We need the piece that joins a robot's forearm to the reducer that rolls it. z = 0 is the reducer's output face, and angles count from the side, with 90° at the top.

Reducer: centring spigot 86 mm across and 4 high; twelve M8 threads on a 91 mm radius, from 15° in steps of 30°; an 8 mm pin at the top of that circle, standing 8 high; a port for old grease at 72 mm radius, at the bottom, sealed by an O-ring. A cable tube's flange, 84 mm across, and its screws fill the centre up to z = 12.

Forearm: its face is at z = 50, with a 98 mm recess, 7 deep. Its neck is at most 166 mm across up to z = 65, and flares beyond. Ten M12 screws of class 12.9 arrive on a 60 mm radius every 30°, none at top or bottom, and reach 18 mm in. An 8 mm pin at the top of that circle clocks it.

Fixed screw heads begin at 107 mm radius, up to z = 5. Peak torque is 2.45 kNm and bending 2 kNm. Grease must drain sideways. 40 a year.

Everything here is concentric, so I turn the flange from thick-walled C45 tube and drill it. At 204 mm across it clears the fixed screw heads by 5 mm.

An 86 mm bore runs right through. It centres on the reducer's spigot and lets the cable tube's flange pass. On the forearm side a 98 mm spigot, 6 mm high, fits the recess without reaching its floor.

Twelve M8 screws of class 12.9 pass through the full 50 mm. With 30 kN of preload each and friction of 0.15 they hold 12 × 30 × 0.15 × 0.091 = 4.9 kNm, twice the peak torque. Their heads stand up to z = 58 and clear the forearm's neck by 1.5 mm. The forearm's ten M12 screws find threads 22 mm deep, and at 70 kN each they hold 6.3 kNm. An 8 mm reamed hole on each side takes a clocking pin.

For the grease, an 8 mm hole runs in from the reducer's port and meets a radial one from the rim, which is threaded M12 × 1.5 for a plug.

CAD program (FreeCAD, mm):

```python
"""A4 output flange."""

import math
import FreeCAD as App
import Part
from FreeCAD import Vector

FIT = 0.04  # play of a spigot in its seat, off the spigot
PITCH = {3: 0.5, 4: 0.7, 5: 0.8, 6: 1, 8: 1.25, 10: 1.5, 12: 1.75, 16: 2, 20: 2.5}
FINE_PITCH = 1.5  # of plugs, glands and couplings
CORE_DRILL = {3: 2.5, 4: 3.3, 5: 4.2, 6: 5, 8: 6.8, 10: 8.5, 12: 10.2, 16: 14, 20: 17.5}
CLEARANCE = {3: 3.4, 4: 4.5, 5: 5.5, 6: 6.6, 8: 9, 10: 11, 12: 13.5, 16: 17.5, 20: 21, 24: 26}
REDUCER_4_OUT_BOLTS = (91, 12, 8)  # radius, count, thread
GREASE_WAY = 8
GREASE_PORT = (72, 270)  # radius and angle
OUTPUT_PILOT = 6
DOWEL = (8, 16)  # diamond pins: the pilot centres a link, the pin only clocks it
DRAIN_SCREW = (12, 10)  # thread, length
OUTPUT_FLANGE_D, OUTPUT_FLANGE_T, OUTPUT_BORE, OUTPUT_SPIGOT = 204, 50, 86, 98
NECK_BOLTS = (60, 12, 12)  # radius, count, thread

UP = Vector(0, 0, 1)
DOWN = Vector(0, 0, -1)


def spigot_radius(d):
    return (d - FIT) / 2


def polar(r, angle, z=0):
    return Vector(r * math.cos(math.radians(angle)), r * math.sin(math.radians(angle)), z)


def ring(z, bolts, start=None):
    r, count, d = bolts
    start = 180 / count if start is None else start
    return [polar(r, start + 360 * k / count, z) for k in range(count)]


def ring_except(z, bolts, *left_out):
    """A ring that starts at 0, without the places at these angles."""
    return [p for k, p in enumerate(ring(z, bolts, 0)) if 360 * k / bolts[1] not in left_out]


def turned(profile):
    """A profile of (radius, height) turned about the Z axis."""
    points = [Vector(r, 0, z) for r, z in profile]
    face = Part.Face(Part.makePolygon(points + points[:1]))
    return face.revolve(Vector(0, 0, 0), UP, 360)


def hole(point, direction, d, depth):
    """A drill that enters at the point and starts 0.5 outside the face."""
    return Part.makeCylinder(d / 2, depth + 0.5, point - direction * 0.5, direction)


def tapped(points, direction, d, engaged, fine=False):
    pitch = FINE_PITCH if fine else PITCH[d]
    core = d - pitch if fine else CORE_DRILL[d]
    runout = math.ceil(2 * pitch)
    tools = []
    for p in points:
        tools.append(hole(p, direction, d, engaged + runout))
        tools.append(hole(p, direction, core, engaged + 2 * runout))
    return tools


def cleared(points, direction, d, depth):
    return [hole(p, direction, CLEARANCE[d], depth) for p in points]


def dowel_seat(bolts):
    """In the ring of screws of the output face; it clocks the link to the reducer."""
    return Vector(0, bolts[0], 0)


def dowel_hole(point, direction, spare=2):
    d, length = DOWEL
    return hole(point, direction, d, length / 2 + spare)


def neck_screws(z):
    """None at the top, where the pin stands, or at the bottom: the forearm's end stops for the wrist lie in their way."""
    return ring_except(z, NECK_BOLTS, 90, 270)


OUTPUT_FLANGE_PROFILE = [
    (OUTPUT_BORE / 2 + 1, 0), (OUTPUT_FLANGE_D / 2 - 1, 0), (OUTPUT_FLANGE_D / 2, 1), (OUTPUT_FLANGE_D / 2, OUTPUT_FLANGE_T - 3), (OUTPUT_FLANGE_D / 2 - 3, OUTPUT_FLANGE_T),
    (spigot_radius(OUTPUT_SPIGOT), OUTPUT_FLANGE_T), (spigot_radius(OUTPUT_SPIGOT), OUTPUT_FLANGE_T + OUTPUT_PILOT - 1), (OUTPUT_SPIGOT / 2 - 1, OUTPUT_FLANGE_T + OUTPUT_PILOT),
    (OUTPUT_BORE / 2, OUTPUT_FLANGE_T + OUTPUT_PILOT), (OUTPUT_BORE / 2, 1)]
A4_OUTLET = polar(OUTPUT_FLANGE_D / 2, GREASE_PORT[1], 14)
INWARD = polar(-1, GREASE_PORT[1])
OUTPUT_FLANGE_HOLES = [
    *cleared(ring(OUTPUT_FLANGE_T, REDUCER_4_OUT_BOLTS), DOWN, REDUCER_4_OUT_BOLTS[2], OUTPUT_FLANGE_T + 1),
    *tapped(neck_screws(OUTPUT_FLANGE_T), DOWN, NECK_BOLTS[2], 18),
    dowel_hole(dowel_seat(REDUCER_4_OUT_BOLTS), UP), dowel_hole(Vector(0, NECK_BOLTS[0], OUTPUT_FLANGE_T), DOWN, 0),
    hole(polar(*GREASE_PORT), UP, GREASE_WAY, 20), hole(A4_OUTLET, INWARD, GREASE_WAY, 36),
    *tapped([A4_OUTLET], INWARD, DRAIN_SCREW[0], DRAIN_SCREW[1] + 1, fine=True),
]

result = turned(OUTPUT_FLANGE_PROFILE).cut(OUTPUT_FLANGE_HOLES).removeSplitter()
Part.show(result)
```
